We need the floor frame of a hi-hat stand, 20,000 a year. It carries the column and lets the pedal's toe work inside it. Datum: floor, column axis; the pedal lies towards −y.

- Column tube: 19 mm (up to 19.15 plated), lower end at z 164.
- Brace ring: seats at z 177, 17 high, bore 24.5 at the bottom and narrowing 1° per side. Two knurled 4 mm pins enter at z 186, at 30° and 150° from +x.
- A 6 mm rod runs down the axis. Its 14 mm felt buffer stops against the frame at z 161.
- Pedal toe: 40 wide, moving between z 40 and 110 near the axis.
- Pedal link: 5 mm wire hooks along x at y −22, z 7, reaching x ±44.
- M5 carpet spurs at x ±41, y −34; their springs sit at z 11.

A stamp sends 300 N down the tube. Stages, damp vans. Keep it light.

The tube's 300 N has to pass round a moving pedal, so two posts and a bridge carry it to a floor bar. At this volume one die-casting in aluminium A380 replaces a welded frame, and black paint protects it.

The posts are 9 × 10 mm, channelled 7 deep from the back to keep walls even. Beside the boss the bridge sees 150 N × 23.5 mm on about 117 mm³, or 30 MPa.

The socket is cast tapered and milled to 19.2 for plated tube and adhesive. It runs 30 mm deep, up through the neck that the brace ring sits on. The tube stands on its floor, which has a 7 mm hole for the rod.

The floor bar is 18 high and cored from below. Two toes reach forward to y −42, 11 mm thick and solid round the tapped spur holes. The wire's holes are drilled to 5.3.

The part in CadQuery (millimetres):

```python
"""Frame."""

from math import radians, tan
import cadquery as cq

LOWER_D = 19
TUBE_WALL = 1
LOWER_Z = 164
SOCKET_D = LOWER_D + 0.2  # the frame is bonded to plated stock tube of up to 19.15
PIN_L = 7
PIN_HOLE = 3.9
PIN_R = LOWER_D / 2 - TUBE_WALL + PIN_L
RING_PIN_TURNS = (30, 150)
BRIDGE_Z, BOSS_D, BOSS_TOP = 166.5, 29, 177
NECK_D, NECK_H, NECK_DRAFT = 24.4, 17, 1  # the socket runs on through the brace ring, 30 deep in all
BOSS_Z = LOWER_Z - 3
POST_LOW_X, POST_TOP_X, POST_W, POST_DEEP = 45, 38, 9, 10
BAR_H, TOE_H, TOE_Y, TOE_IN = 18, 11, -42, 34.5
SPUR_X = 41
SPUR_Y = -34
BRACE_Z = 186
STAY_D = 5
STAY_Z = 7
STAY_HOOK_Y = -22
ROD_D = 6
BUMPER_D = 14


def outline(corners, mirrored=False):
    """A face through corners (x, y, radius); mirrored: they give its right half."""
    corners = [*corners, *((-x, y, r) for x, y, r in reversed(corners) if mirrored and x)]
    if sum(a[0] * b[1] - a[1] * b[0] for a, b in zip(corners, corners[1:] + corners[:1])) < 0:
        corners.reverse()
    face = cq.Face.makeFromWires(cq.Wire.makePolygon([cq.Vector(x, y, 0) for x, y, _ in corners], close=True))
    for x, y, r in corners:
        if r:
            corner = min(face.Vertices(), key=lambda v: (v.Center() - cq.Vector(x, y, 0)).Length)
            face = face.fillet2D(r, [corner])
    return face


def drafted(face, depth, draft=0, r=0):
    """Extrudes a face of XY with draft, its far edges rounded by r."""
    body = cq.Workplane(obj=cq.Solid.extrudeLinear(face, cq.Vector(0, 0, depth), taper=draft))
    return body.faces(">Z").edges().fillet(r) if r else body


def frame_underside():
    """What is cored out from below: the floor bar and the toes."""
    room = drafted(outline([(0, 21.5, 110), (46.5, 4.5, 2.5), (46, -16.5, 2.5), (0, -3.5, 80)], True), BAR_H - 3.5, 3, r=1)
    for x in (-SPUR_X, SPUR_X):
        toe = outline([(x - 3, -10, 1.5), (x - 3, SPUR_Y + 6, 1.5), (x + 3, SPUR_Y + 6, 1.5), (x + 3, -10, 1.5)])
        room = room.union(drafted(toe, TOE_H - 3, 4))
    return room


def arch(w, low):
    """The corners of the right post, w wide, from the height low."""
    foot, top, r = POST_LOW_X - (POST_LOW_X - POST_TOP_X) * low / BRIDGE_Z, BRIDGE_Z + w / 2, 8.5
    return [(POST_TOP_X - w / 2, top - w, r - w / 2), (foot - w / 2, low, 0), (foot + w / 2, low, 0), (POST_TOP_X + w / 2, top, r + w / 2)]


half = drafted(outline(arch(POST_W, BAR_H - 2), True), POST_DEEP / 2, 2).rotate((0, 0, 0), (1, 0, 0), 90)
frame = half.union(half.mirror("XZ"))
frame = frame.faces("<Y").edges().filter(lambda e: e.Center().z > BAR_H).fillet(2.5)

channel = [*arch(4, BAR_H + 2), (BOSS_D / 2 + 2, BRIDGE_Z + 2, 0), (BOSS_D / 2 + 2, BRIDGE_Z - 2, 0)]  # open to the back
groove = (
    drafted(outline(channel), POST_DEEP - 3, 4, r=1)
    .rotate((0, 0, 0), (1, 0, 0), 90)
    .translate((0, POST_DEEP / 2, 0))
)
frame = frame.cut(groove).cut(groove.mirror("YZ"))

# bowed floor bar with two toes
side = [(TOE_Y - 1, 0), (22, 0), (22, BAR_H - 0.7), (0, BAR_H), (-17, BAR_H - 0.6), (-25, TOE_H + 0.1), (TOE_Y - 1, TOE_H - 0.25)]
profile = (
    cq.Workplane("YZ", origin=(-60, 0, 0))
    .polyline(side)
    .close()
    .extrude(120)
    .edges("|X")
    .edges(cq.selectors.BoxSelector((-1, -26, 1), (1, -16, BAR_H)))
    .fillet(3)
)
bar = drafted(
    outline([(0, 25, 120), (49.5, 7, 5), (50, 0, 30), (47.5, TOE_Y, 4), (35.5, TOE_Y, 4), (TOE_IN, -17, 4), (0, -7, 80)], True),
    BAR_H,
).intersect(profile)
bar = (
    bar.faces()
    .filter(lambda f: abs(f.normalAt().z) < 0.01)
    .edges()
    .filter(lambda e: e.BoundingBox().zmin > 1)
    .fillet(1.5)
)
frame = frame.union(bar).cut(frame_underside())

neck, top = NECK_D / 2, BOSS_TOP + NECK_H
boss = (
    cq.Workplane("YZ")
    .polyline([
        (0, BOSS_Z),
        (BUMPER_D / 2, BOSS_Z),
        (BOSS_D / 2, BOSS_Z + 1),
        (BOSS_D / 2, BOSS_TOP),
        (neck, BOSS_TOP),
        (neck - NECK_H * tan(radians(NECK_DRAFT)), top),
        (0, top),
    ])
    .close()
    .revolve(360, (0, 0, 0), (0, 1, 0))
)
frame = (
    frame.union(boss)
    .cut(cq.Workplane("XY", origin=(0, 0, BOSS_Z)).circle((ROD_D + 1) / 2).extrude(5))
    .cut(cq.Workplane("XY", origin=(0, 0, LOWER_Z)).circle(SOCKET_D / 2).extrude(top - LOWER_Z))
)

for turn in RING_PIN_TURNS:
    pin = cq.Workplane("YZ", origin=(0, 0, BRACE_Z)).circle(PIN_HOLE / 2).extrude(PIN_R)
    frame = frame.cut(pin.rotate((0, 0, 0), (0, 0, 1), turn))
for x in (-SPUR_X, SPUR_X):
    frame = frame.cut(cq.Workplane("XY", origin=(x, SPUR_Y, 0)).circle(5 / 2).extrude(BAR_H))
frame = frame.cut(cq.Workplane("YZ", origin=(-60, STAY_HOOK_Y, STAY_Z)).circle((STAY_D + 0.3) / 2).extrude(120))

result = frame
```
